A large ball bearing, 280 × 350 × 33 mm, carries one ear of a robot's lower arm on the crank beside it. Its outer ring must be able to slide 1 mm each way in the arm, but must not leave its seat. This part keeps it in.

The datum is the ear's machined face, 398 mm across. The bearing's seat is 350 mm across and 35 mm deep from there. The outer ring's end face runs from 319 to 350 mm diameter; inside that lie the seal and the inner ring, which turns with the crank. Eight M6 threads, 14 mm deep, lie on a 375 mm circle, the first at 22.5°. The next part is 20 mm above the face. Friction of the sliding ring pushes with 1.5 kN at most. The arm swings to and fro all day in salty, wet air. 600 a year.

With a 35 mm seat for a 33 mm bearing, a flat ring on the ear's face already gives the float. No turned step is needed, so I cut it by laser from 4 mm S235 sheet and paint it.

The bore is 334 mm. It covers the outer ring by 8 mm all round and stays 7 mm clear of the seal and the inner ring. The outside is 396 mm, inside the machined face.

The push acts about 16 mm inside the screws. Eight M6 screws in 6.6 mm holes share it at 190 N each. The sheet is held only there, so 190 N × 16.5 mm bends some 36 mm of its width at each screw: about 33 MPa in 4 mm S235, which yields at 235 MPa. The ring also heels on its outer edge, 10.5 mm outside the screws. That raises the pull to 190 N × 27 / 10.5, about 490 N on each screw, little beside an M6 screw's preload of some 9 kN. Their heads end 10 mm above the face, well below the next part.

The part in CadQuery (millimetres):

```python
"""Bearing ring."""

import math
import cadquery as cq


def polar(radius, angle):
    return (radius * math.cos(math.radians(angle)), radius * math.sin(math.radians(angle)))


def ring(circle, count, start=0.0, centre=(0, 0)):
    return [(centre[0] + x, centre[1] + y) for x, y in (polar(circle / 2, start + 360 * k / count) for k in range(count))]


CLEAR = {3: 3.4, 4: 4.5, 5: 5.5, 6: 6.6, 8: 9, 10: 11, 12: 13.5, 16: 17.5, 20: 22, 24: 26}
BEARING_RING, BEARING_RING_SCREWS = (334, 396, 4), ring(375, 8, 22.5)

bore, d, thickness = BEARING_RING

result = (
    cq.Workplane("XY")
    .circle(d / 2)
    .circle(bore / 2)
    .pushPoints(BEARING_RING_SCREWS)
    .circle(CLEAR[6] / 2)
    .extrude(thickness)
)
```
